One cam has to work two safety contacts, on opposite sides of a shaft that turns in quarter steps. Zero is the shaft's axis and the cam's mid-height.

The shaft is a 4.94 mm square with its 45° corner cut off and the other three turned down to 6.5 mm diameter. The follower at +x touches only from 0.9 to 3.95 above the middle, the one at -x only from 0.9 to 3.95 below. Each closed follower stands 6.6 from the axis and must be clear of the cam by at least 0.5, so that its springs close the contact. Each must then be pushed out 2.4.

The +x contact opens at -90° and the -x contact at 180°; otherwise both are closed. Full lift has to be there within 60° of leaving the last position, and hold for 30° either side of the new one, because the shaft swings. A stuck contact and its springs push back with 12 N.

The cavity is 9.4 in radius. The ends turn in 10.7 mm holes, and the next parts on the shaft sit at ±5. Annual need: 12,000.

The two followers touch at different heights, so the cam has two tracks, each 3 mm high, back to back on one hub. Acetal is moulded for it: it slides well on the followers and insulates them from the shaft.

The base radius is 6 mm, 0.6 mm clear of a closed follower. The lobes reach 9 mm, which gives 9 - 6.6 = 2.4 mm of lift. Each spans 33° to either side, less about 2.3° for its rounded corners, and its flank takes 23°. Lift is therefore whole about 59.3° after the last position.

At home the upper lobe points to 90° and the lower one to 0°, so they reach their followers at -90° and 180°. With the cut corner at 45°, the cam turned over is the same cam, and it cannot be fitted wrongly. The hub is 10.4 mm across and 10 mm long. The lobes are cored with slots 2 mm wide to keep the sections even.

The part in build123d (millimetres):

```python
"""Run cam. Turned over on its master corner it is the same."""

import math
from build123d import *

PLAY = 0.1
LEAD_IN = 0.3
CAM_SQUARE = 5
SQUARE_R = 0.5
MASTER_ANGLE = 45  # this corner of the square is cut off, so that the cam cannot be fitted wrongly
DECK_PITCH = 10
CAM_BASE_R, CAM_LOBE_R, CAM_FLANK_R, CAM_NOSE_R = 6, 9, 10, 0.8
CAM_DWELL, CAM_RISE = 33, 23  # degrees from a lobe's middle to its corners, before they are rounded; degrees of flank
RUN_LOBES = ((90, 1, CAM_LOBE_R), (0, 1, CAM_LOBE_R))
CAM_TRACK = 3
CAM_HUB_D = 10.4
CAM_CORE_W = 2
CAM_CORE_H = 1.8


def up(z):
    return Plane.XY.offset(z)


def polar(radius, degrees):
    return Vector(radius, 0).rotate(Axis.Z, degrees)


def master_square(flats):
    """The corners of a square, clockwise, with the one at MASTER_ANGLE cut off like an octagon's."""
    corners = [polar(flats / 2 / math.cos(math.radians(22.5)), MASTER_ANGLE + turn) for turn in (22.5, -22.5)]
    return corners + [polar(flats / math.sqrt(2), MASTER_ANGLE - turn) for turn in (90, 180, 270)]


def drive_square(flats):
    """The hole for the shaft's square."""
    with BuildSketch() as hole:
        Polygon(*reversed(master_square(flats)), align=None)
        fillet(hole.vertices(), SQUARE_R)
    return hole.sketch


def cam_track(dwell, radius):
    """A lobe about +x, with its corners so many degrees to each side."""
    crest, foot = polar(radius, dwell), polar(CAM_BASE_R, dwell + CAM_RISE)
    with BuildSketch() as track:
        with BuildLine():
            RadiusArc(crest, foot, -CAM_FLANK_R)
            mirror(about=Plane.XZ)
            ThreePointArc((crest.X, -crest.Y), (radius, 0), crest)
            ThreePointArc(foot, (-CAM_BASE_R, 0), (foot.X, -foot.Y))
        make_face()
        fillet(track.vertices().sort_by_distance((0, 0, 0))[-2:], CAM_NOSE_R)
    return track.sketch


lobes = RUN_LOBES
floor = 0

core_r = CAM_HUB_D / 2 + 2 * PLAY + CAM_CORE_W / 2
with BuildPart() as drum:
    Cylinder(CAM_HUB_D / 2, DECK_PITCH)
    chamfer(drum.edges().filter_by(GeomType.CIRCLE), LEAD_IN)
    for (middle, positions, radius), way in zip(lobes, (1, -1)):
        dwell = 45 * (positions - 1) + CAM_DWELL
        extrude(cam_track(dwell, radius).rotate(Axis.Z, middle), CAM_TRACK, dir=(0, 0, way))
        with BuildSketch(up(way * CAM_TRACK)):
            with BuildLine(mode=Mode.PRIVATE) as path:
                CenterArc((0, 0), core_r, middle - dwell + CAM_RISE / 4, 2 * dwell - CAM_RISE / 2)
            SlotArc(path.edge(), CAM_CORE_W)
        extrude(amount=CAM_CORE_H, dir=(0, 0, -way), mode=Mode.SUBTRACT)
    with BuildSketch(up(floor - DECK_PITCH / 2)):
        add(drive_square(CAM_SQUARE))
    extrude(amount=DECK_PITCH, mode=Mode.SUBTRACT)
    ends = drum.faces().filter_by(Plane.XY).filter_by(lambda f: abs(f.center().Z) > DECK_PITCH / 2 - PLAY)
    chamfer([e for f in ends for hole in f.inner_wires() for e in hole.edges()], LEAD_IN)

result = drum.part
```
